Each rear wheel of a hospital console runs on its own short axle, fixed in an aluminium block 40 mm thick with an M16 × 1.5 thread. From the block's outer face, the wheel's two ball bearings, 20 × 42 × 12 mm, begin at 47 and 66 mm, and the wheel's middle plane is at 65 mm. A washer and an M8 screw, reaching 14 mm in, hold the wheel on. The axle passes a 30 mm wide slot in the side panel, and a spanner can reach it only from outside, before the wheel is fitted. Half the cart's weight, 600 N, can rest on one wheel. Floors are mopped with disinfectant. 160 a year.

The wheel pulls on a lever: 600 N × 0.065 m = 39 N m at the block. I turn the axle from stainless steel 1.4462 with a 26 mm collar, whose shoulder seats on the block. The collar carries that moment with about 39,000 / 1,725 = 23 MPa.

The thinnest place is the thread relief, 13 mm across, just inside the shoulder. Tightening protects it: with 20 kN of preload, 150 MPa in the relief, the shoulder starts to open only at about 90 N m. The thread reaches 26 mm into the block.

The journal is 20.01 mm, a light press fit for both bearings, and ends flush with the outer one, so that the washer seats on the axle and only keeps that bearing from coming off. It mustn't clamp it: nothing fills the 7 mm between the two inner rings, so the screw's pull would go through the balls. Two flats, 22 mm across and 12 mm long, lie at the collar's outer end, where the spanner reaches. The M8 thread is 17 mm deep. The steel is left bare. Blackened C45 would miss the brief: the film is only about 1 µm thick and porous, and disinfectant washes out its oil, so the collar would rust. The yield strength of 1.4462, 450 MPa, is ample for the 150 MPa in the relief. Where disinfectant creeps between them, stainless steel makes aluminium corrode, so thread and shoulder are coated with thread lock, over an activator, when the axle is screwed into the block.

The model, in FreeCAD:

```python
"""Stub axle of stainless steel 1.4462, left bare, along z, which points out of the cart. z = 0 is the wheel's inner face; the block's outer face, where the shoulder seats, is z = -46."""

from math import radians, tan

import FreeCAD as App
import Part
from FreeCAD import Vector

PITCH = {8: 1.25}
GRIP = 0.01
LEAD = 0.5  # lead-in chamfer
PLATE_HALF = 214
WHEEL_X = 260
WHEEL_BEARING, WHEEL_BEARING_Z, AXLE_COLLAR, AXLE_THREAD, AXLE_RELIEF, AXLE_FLATS = (20, 42, 12), (1, 20), 26, (16, 26), (13, 6), (22, 12)


def turned(section):
    """Revolves a half section, drawn as (radius, z), about the z axis."""
    points = [Vector(r, 0, z) for r, z in section]
    face = Part.Face(Part.makePolygon(points + points[:1]))
    return face.revolve(Vector(0, 0, 0), Vector(0, 0, 1), 360)


def tapped_hole(top, d, depth):
    """A blind tapped hole, down the z axis from z = top."""
    r, core = d / 2, (d - PITCH[d]) / 2
    drilled = depth + 1.6 * PITCH[d]
    point = core / tan(radians(59))
    return turned([(0, top - drilled - point), (core, top - drilled), (core, top - depth), (r, top - depth), (r, top), (0, top)])


AXLE_SHOULDER, AXLE_END = PLATE_HALF - WHEEL_X, WHEEL_BEARING_Z[1] + WHEEL_BEARING[2]


def axle_section():
    thread, journal, root = AXLE_THREAD[0] / 2, (WHEEL_BEARING[0] + GRIP) / 2, AXLE_RELIEF[0] / 2
    collar, collar_end = AXLE_COLLAR / 2, WHEEL_BEARING_Z[0]
    foot = AXLE_SHOULDER - AXLE_THREAD[1]
    return [
        (0, foot),
        (thread - 1.5, foot),
        (thread, foot + 1.5),
        (thread, AXLE_SHOULDER - AXLE_RELIEF[1]),
        (root, AXLE_SHOULDER - AXLE_RELIEF[1]),
        (root, AXLE_SHOULDER),
        (collar - LEAD, AXLE_SHOULDER),
        (collar, AXLE_SHOULDER + LEAD),
        (collar, collar_end - LEAD),
        (collar - LEAD, collar_end),
        (journal, collar_end),
        (journal, AXLE_END - LEAD),
        (journal - LEAD, AXLE_END),
        (0, AXLE_END),
    ]


axle = turned(axle_section())
axle = axle.cut(tapped_hole(AXLE_END, 8, 17))
for s in (-1, 1):
    corner = Vector(s * (AXLE_FLATS[0] / 2 + 5) - 5, -AXLE_COLLAR / 2, WHEEL_BEARING_Z[0] - AXLE_FLATS[1])
    axle = axle.cut(Part.makeBox(10, AXLE_COLLAR, AXLE_FLATS[1], corner))

result = axle
Part.show(result)
```
